Right-hand side of an open plate rack on a dresser's counter, 40 a year. Heights are from the counter, depths from the rear face.

- Shelves 26 thick, 150 deep, undersides at 276, 591 and 906; top board 22 thick, underside at 1,190, 210 deep.
- Back boards 12 thick, full height, level with the rear.
- Cornice return outside, 1,140 to 1,270, 210 deep; it does not shrink in length. Screws at height 1,240, depths 45 and 170.
- Counter: 30 thick; an 8 mm dowel stands 12 proud at depth 78, 11 mm from the rack's outer face.

The rack must lift off for moving, with fixings reached from inside. Keep the counter clear below and let the side look light. Each shelf carries 250 N. Before the wall fixings are in, a push leaves about 80 Nm tipping this side backward.

Depth is wanted at the top and not at the counter. The pine side is therefore 145 deep at the foot and steps out to 175 and then 210, with three ogee curves that narrow it between the shelves. The coves have a 25 mm radius, so an ordinary router cutter follows them.

It is 22 thick and 1,270 high. Shelves and top sit in housings 6 deep, and the boards in a 12 by 12 rebate.

A 9 mm hole drops loosely over the dowel. Two pocket screws, 4.5 by 45, go down from the inner face at 15°, at depths 35 and 120. The front one resists the push: 80 Nm / 0.12 m is about 670 N, with 25 mm of thread in the counter.

The cornice return keeps its length while this side shrinks across its grain, so its front screw has a round hole and its rear one a slot.

CAD program (CadQuery, mm):

```python
"""Rack side right."""

import cadquery as cq

T = 22  # thickness of the side
HOUSING, FIT = 6, 0.2  # depth of housings and play of glued joints
REBATE = 12
CORNER = 3  # radius in routed corners
GLUE_ROOM = 1
DOWEL_IN = 12
SCREW = (4, 40)
CLEAR = {4.5: 5, 4: 4.5, 3: 3.5, 2.5: 2.8}
SLOT = 8  # room for a screw where the wood moves
BOARD_T = 12
RACK_H, SHELF_T, SHELF_Z = 1270, 26, [276 + 315 * k for k in range(3)]
RACK_D, SHELF_D, FOOT_D = 210, 150, 145
COVE_R = 25
SCALLOPS = [(330, 115, 580, FOOT_D), (645, 130, 894, 175), (940, 165, 1124, RACK_D)]  # start, waist, nose, depth above it
TOP_BOARD_Z, RACK_DOWEL_D, RACK_DOWEL_HOLE = 1190, 78, 9  # the rack drops loosely over a dowel at each end
FOOT_SCREW = (4.5, 45)
FOOT_SCREW_D = (35, 120)
PAN_D = 9
POCKET_D, POCKET_ANGLE, POCKET_SEAT = 9.5, 15, 20
POCKET_POINT, POCKET_RIM = 0.3 * PAN_D, 0.3 * (POCKET_D - PAN_D)  # the drill's cone, below and above the screw's head
CORNICE_H = 130
CORNICE_SCREW_D, CORNICE_SCREW_Z = (170, 45), 100
CORNICE_Z = RACK_H - CORNICE_H


def block(x, y, z):
    size = [max(r) - min(r) for r in (x, y, z)]
    return cq.Workplane("XY", origin=(min(x), min(y), min(z))).box(*size, centered=False)


def recess(x, y, z, axis, radius=CORNER):
    """A cut that keeps the cutter's radius in its corners."""
    return block(x, y, z).edges("|" + axis).fillet(radius)


def screw_slot(y, z, depth):
    """Countersunk slot along y, in which a screw follows the wood's movement."""
    d = SCREW[0]
    plane = cq.Workplane("YZ", origin=(0, y, z))
    mouth = plane.slot2D(SLOT + 2 * d, 2 * d).extrude(d - CLEAR[d] / 2, taper=45)
    slot = cq.Workplane("YZ", origin=(0, y, z)).slot2D(SLOT + CLEAR[d], CLEAR[d]).extrude(depth)
    return mouth, slot


def rack_outline():
    """As (y, z), with the back edge on y = 0: three ogees, each under a cove."""
    outline = cq.Workplane("YZ").lineTo(-FOOT_D, 0)
    front = -FOOT_D
    for start, waist, nose, depth in SCALLOPS:
        high = (-waist, nose - COVE_R)
        middle = ((front + high[0]) / 2, (start + high[1]) / 2)
        outline = (
            outline.lineTo(front, start)
            .tangentArcPoint(middle, relative=False)
            .tangentArcPoint(high, relative=False)
            .tangentArcPoint((-waist - COVE_R, nose), relative=False)
            .lineTo(-depth, nose)
        )
        front = -depth
    return outline.lineTo(-RACK_D, RACK_H).lineTo(0, RACK_H).close()


side = rack_outline().extrude(T)
for z in SHELF_Z:
    side = side.cut(recess((0, HOUSING), (-SHELF_D - FIT, BOARD_T), (z, z + SHELF_T + FIT), "X"))
side = side.cut(block((0, HOUSING), (-RACK_D, 0), (TOP_BOARD_Z, TOP_BOARD_Z + T + FIT)))
side = side.cut(block((0, REBATE), (-BOARD_T, 0), (0, RACK_H)))

dowel_hole = (
    cq.Workplane("XY", origin=(T / 2, -RACK_DOWEL_D, 0))
    .circle(RACK_DOWEL_HOLE / 2)
    .extrude(DOWEL_IN + GLUE_ROOM)
)
side = side.cut(dowel_hole)

# pocket and clearance hole, upright with the screw's seat at the origin, then tilted
pocket = (
    cq.Workplane("XZ")
    .polyline([(0, -POCKET_POINT), (POCKET_D / 2, POCKET_RIM), (POCKET_D / 2, 3 * T), (0, 3 * T)])
    .close()
    .revolve(360, (0, 0), (0, 1))
    .union(cq.Workplane("XY").circle(CLEAR[FOOT_SCREW[0]] / 2).extrude(-2 * POCKET_SEAT))
    .translate((0, 0, POCKET_SEAT))
    .rotate((0, 0, 0), (0, 1, 0), -POCKET_ANGLE)
)
for d in FOOT_SCREW_D:
    side = side.cut(pocket.translate((T / 2, -d, 0)))

side = (
    side.copyWorkplane(cq.Workplane("ZY"))
    .pushPoints([(CORNICE_Z + CORNICE_SCREW_Z, -CORNICE_SCREW_D[0])])
    .cskHole(CLEAR[SCREW[0]], 2 * SCREW[0], 90)
)
for cutter in screw_slot(-CORNICE_SCREW_D[1], CORNICE_Z + CORNICE_SCREW_Z, T):
    side = side.cut(cutter)

result = side
```
